Keeps the solder side of a mains power board from ever touching the earthed steel base below it. Datum: centre of the base.

- Board: 134 x 112 mm with 3 mm corners and a 24 mm air hole at its centre, underside 7 mm above the base. It carries 110 V mains and up to about 330 V for a transducer.
- The board has a notch in its left edge, 14 mm wide and rounded, reaching in to x = -57 at y = -30. It clears an earth stud, whose washers must sit on bare steel: the stud's own flange, 5.5 mm across and 1 mm high.
- Board studs at (±61, ±50), with flanges 4.5 mm across and 1 mm high; 6 mm spacers stand on the flanges.
- Air slots in the base cover 26 x 22.5 mm at the centre and must stay open.
- Warm air, and perhaps a stray drip.
- 20,000 a year.

Polyester film insulates well, does not soak up water and can be die cut with its adhesive on. At 0.25 mm it resists a sharp solder tail and still takes almost nothing from the 7 mm gap.

The outline follows the board's, so film lies under the whole soldered side except round the air hole. The same notch in the left edge leaves bare steel round the earth stud.

Four 5 mm holes drop over the studs' 4.5 mm flanges, so the film lies flat. They are smaller than the 6 mm spacers above, which cover their edges. In the middle a 30 x 26 mm opening with 2 mm corners clears the air slots by about 2 mm all round.

The part in CadQuery (millimetres):

```python
"""Insulating sheet."""

import cadquery as cq

SIDES = (-1, 1)
PCB_R = 3
POWER_W = 134
POWER_D = 112
POWER_POSTS = [(i * 61, j * 50) for j in SIDES for i in SIDES]
FILM_T, FILM_HOLE, FILM_VENT = 0.25, 5, (30, 26, 2)
BASE_EARTH = (-64, -30)
EARTH_ROOM = 14


def power_outline(thickness):
    """Notched round the base's earth stud."""
    notch = (
        cq.Workplane("XY")
        .center(BASE_EARTH[0] - EARTH_ROOM / 2, BASE_EARTH[1])
        .slot2D(2 * EARTH_ROOM, EARTH_ROOM)
        .extrude(thickness)
    )
    return (
        cq.Workplane("XY")
        .rect(POWER_W, POWER_D)
        .extrude(thickness)
        .edges("|Z")
        .fillet(PCB_R)
        .cut(notch)
    )


vent_w, vent_d, vent_r = FILM_VENT
vent = (
    cq.Workplane("XY")
    .rect(vent_w, vent_d)
    .extrude(FILM_T)
    .edges("|Z")
    .fillet(vent_r)
)
holes = (
    cq.Workplane("XY")
    .pushPoints(POWER_POSTS)
    .circle(FILM_HOLE / 2)
    .extrude(FILM_T)
)
sheet = power_outline(FILM_T).cut(vent).cut(holes)

result = sheet
```
